This shaft carries everything that turns in a 200 W servomotor. Positions are in mm behind the mounting face.

- Output end: 14 h6, plain, from -30 to 0; a lip seal runs on it from -2 to 2.
- Front bearing: bore 15, from 4.1 to 13.1, held both ways; a 15 x 1 circlip sits in front of it.
- Rotor pack with end plates: bore 15.95, from 19.5 to 45, to be driven without slip.
- Brake hub: bore 14, from 50.3 to 58.3, with a 3 x 3 x 6 key at its middle.
- Brake body: bore 13, from 62 to 75.
- Rear bearing: bore 10, from 75.5 to 81.5. Behind it a sleeve, bore 10.2, to 84.5, and a resolver rotor, bore 9.52, to 100.5. One M4 end screw clamps all three.
- Loads: 245 N radially at -15, 88 N axially, 2.2 N m; up to 6,000 r/min.
- 20,000 a year.

C45 bar, turned from both ends and ground on its seats between centres, gives seats that run true to each other. The diameter is largest at a 20 mm collar between front bearing and rotor pack. It steps down both ways, so every piece goes on from its own end, and pack, hub and both bearings stop on shoulders.

The pack is pressed on a 16 mm knurl, 0.05 mm over its bore. The hub's seat is 13.97 mm, which leaves a film for retaining compound; the keyway is 1.8 mm deep. A 12 mm tail passes the brake with 0.5 mm all round. The shaft ends at 99.7 mm, 0.8 mm inside the resolver, so the M4 screw clamps the rings and not the shaft.

Reliefs 0.2 mm deep let the grinding wheel reach the bearing shoulders. The front one is the most stressed section: 5.49 N m on 14.6 mm gives 18 MPa in bending, little for C45.

CAD program (CadQuery, mm):

```python
"""Shaft."""

from math import radians, tan
import cadquery as cq

TAP_DRILL = {2.5: 2.05, 3: 2.5, 4: 3.3}
DRILL_POINT = 140
BRACKET_L = 21
FRONT_BEARING = (15, 32, 9, 20.4)
FRONT_AT = 4.1
JOURNAL_OVER = 0.005
CLIP_T, CLIP_GROOVE_D, CLIP_GROOVE_W, CLIP_LAND = 1, 14.3, 1.1, 1.1  # DIN 471 15 x 1
CLIP_AT, COLLAR_AT = FRONT_AT - CLIP_T, FRONT_AT + FRONT_BEARING[2]
STATOR_L = 22
HOUSING_L = 44
HOUSING_AT = BRACKET_L + STATOR_L
REAR_AT = HOUSING_AT + HOUSING_L
FLOOR = 39.5
REAR_BEARING, WAVE_H = (10, 22, 6, 13.8), 1  # 6900
REAR_BEARING_AT = HOUSING_AT + FLOOR - WAVE_H - REAR_BEARING[2]
ROTOR_T = 0.5
ROTOR_SHEETS = 45
BALANCE_T = 1.5
ROTOR_L = ROTOR_SHEETS * ROTOR_T
SHAFT_D, SHAFT_OUT, SHAFT_CHAMFER, CENTRE_D = 13.995, 30, 0.5, 3.2
COLLAR_D, KNURL_D, NECK_D, HUB_SEAT_D, TAIL_D = 20, 16, 15.5, 13.97, 12
REAR_JOURNAL = 9.99  # g5; the end screw clamps the inner ring through the resolver's sleeve
KEY_W, KEY_L, KEY_DEPTH = 3, 6, 1.8  # DIN 6885 A 3 x 3
END_TAP, END_DRILL, UNDERCUT_W, UNDERCUT = 9, 12, 1, 0.2
HUB_L = 8
HUB_BORE = 14
HUB_AT = 50.3
RESOLVER_L = 16
RESOLVER_RIM = 2.5
RESOLVER_JOURNAL = 9.5
RESOLVER_AT = REAR_AT - RESOLVER_RIM
SLEEVE_AT = REAR_BEARING_AT + REAR_BEARING[2]
SHAFT_END = RESOLVER_AT + RESOLVER_L - 0.8


def slope(angle, length):
    return length * tan(radians(angle))


def turned(points):
    """A half section through (radius, z), revolved about z."""
    return cq.Workplane("XZ").polyline(points).close().revolve(360, (0, 0, 0), (0, 1, 0))


def drilled(d, depth, thread, thread_depth, sink):
    """The room of a blind tapped hole from z = 0 down, with its drill point, its thread and a 60 degree countersink."""
    return turned([(0, 0), (thread / 2 + sink, 0), (thread / 2, -slope(60, sink)), (thread / 2, -thread_depth),
                   (d / 2, -thread_depth), (d / 2, -depth), (0, -depth - slope(90 - DRILL_POINT / 2, d / 2))])


def ring(outside, bore, length, z):
    return cq.Workplane("XY", origin=(0, 0, z)).circle(outside / 2).circle(bore / 2).extrude(length)


def shaft_profile():
    """(radius, z) from the output end to the tail."""
    out, front, hub = SHAFT_D / 2, (FRONT_BEARING[0] + JOURNAL_OVER) / 2, HUB_SEAT_D / 2
    rear, sensor = REAR_JOURNAL / 2, RESOLVER_JOURNAL / 2
    journal_at, knurl_at, knurl_end, hub_end = CLIP_AT - CLIP_LAND, BRACKET_L - BALANCE_T, BRACKET_L + ROTOR_L + BALANCE_T + 0.5, HUB_AT + HUB_L
    return [(out - SHAFT_CHAMFER, -SHAFT_OUT), (out, SHAFT_CHAMFER - SHAFT_OUT), (out, journal_at - 0.5), (front, journal_at), (front, COLLAR_AT),
            (COLLAR_D / 2 - 0.3, COLLAR_AT), (COLLAR_D / 2, COLLAR_AT + 0.3), (COLLAR_D / 2, knurl_at - 0.3), (COLLAR_D / 2 - 0.3, knurl_at),
            (KNURL_D / 2, knurl_at), (KNURL_D / 2, knurl_end), (NECK_D / 2, knurl_end + 1), (NECK_D / 2, HUB_AT), (hub, HUB_AT), (hub, hub_end - 0.5), (hub - 0.3, hub_end),
            (TAIL_D / 2, hub_end), (TAIL_D / 2, REAR_BEARING_AT), (rear, REAR_BEARING_AT), (rear, SLEEVE_AT + 1), (sensor, SLEEVE_AT + 2),
            (sensor, SHAFT_END - 0.4), (sensor - 0.4, SHAFT_END)]


UNDERCUTS = [(FRONT_BEARING[0], COLLAR_AT - UNDERCUT_W), (REAR_BEARING[0], REAR_BEARING_AT)]
KEY_AT = HUB_AT + HUB_L / 2

shaft = turned([(0, slope(60, CENTRE_D / 2) - SHAFT_OUT), (CENTRE_D / 2, -SHAFT_OUT), *shaft_profile(), (0, SHAFT_END)])
for d, z in UNDERCUTS:
    shaft = shaft.cut(ring(d + 1, d - 2 * UNDERCUT, UNDERCUT_W, z))
shaft = shaft.cut(ring(COLLAR_D, CLIP_GROOVE_D, CLIP_GROOVE_W, CLIP_AT))
shaft = shaft.cut(drilled(TAP_DRILL[4], END_DRILL, 4, END_TAP, 0.5).translate((0, 0, SHAFT_END)))
keyway = (
    cq.Workplane("YZ", origin=(HUB_BORE / 2 - KEY_DEPTH, 0, KEY_AT))
    .slot2D(KEY_L, KEY_W, 90)
    .extrude(KEY_W)
)
shaft = shaft.cut(keyway)

result = shaft
```
